At the left rear of a motorcycle's engine guard, the lower tube turns inboard and ends open beside the engine. This part closes that end.

- The tube is 25 mm across with a 2.5 mm wall, in weldable steel, and is cut square. The datum is the centre of its end.
- The weld runs all round the tube's outside and needs a shelf at least 4 mm wide.
- The tube has its own vent, so the closure must be tight.
- It carries no mounting load, but meets stones, mud, road salt and the hands of whoever cleans the motorcycle: no sharp corners.
- Quantity: 600 a year.

A flat plate is enough, since the part only seals the tube and takes knocks. It is laser cut from 4 mm S355, which welds readily to the tube, then tumbled to take off the edges and powder coated with the frame.

The outline is a five-sided shape, 57.4 mm long over its rounded corners and 38 mm high. It is larger than the tube on every side: the nearest edge is the top one, 17 mm from the tube's centre, which leaves a 4.5 mm shelf for the weld. The plate reaches further to the rear than to the front. All corners are rounded, at 4 or 6 mm. There is no hole, because the tube is vented elsewhere and any opening here would let water in.

The part in CadQuery (millimetres):

```python
"""Knee plate. x is rearward and y up. The origin is on the tube's axis, on the free face; the tube's end meets the face at z = 4."""

import cadquery as cq

plate_t = 4
knee_outline = [(-26, -21, 4), (34, -21, 4), (14, 17, 6), (-4, 17, 6), (-26, 10, 4)]

result = (
    cq.Workplane("XY")
    .polyline([corner[:2] for corner in knee_outline])
    .close()
    .extrude(plate_t)
)
for x, y, radius in knee_outline:
    result = result.edges(
        cq.selectors.NearestToPointSelector((x, y, plate_t / 2))
    ).fillet(radius)
```
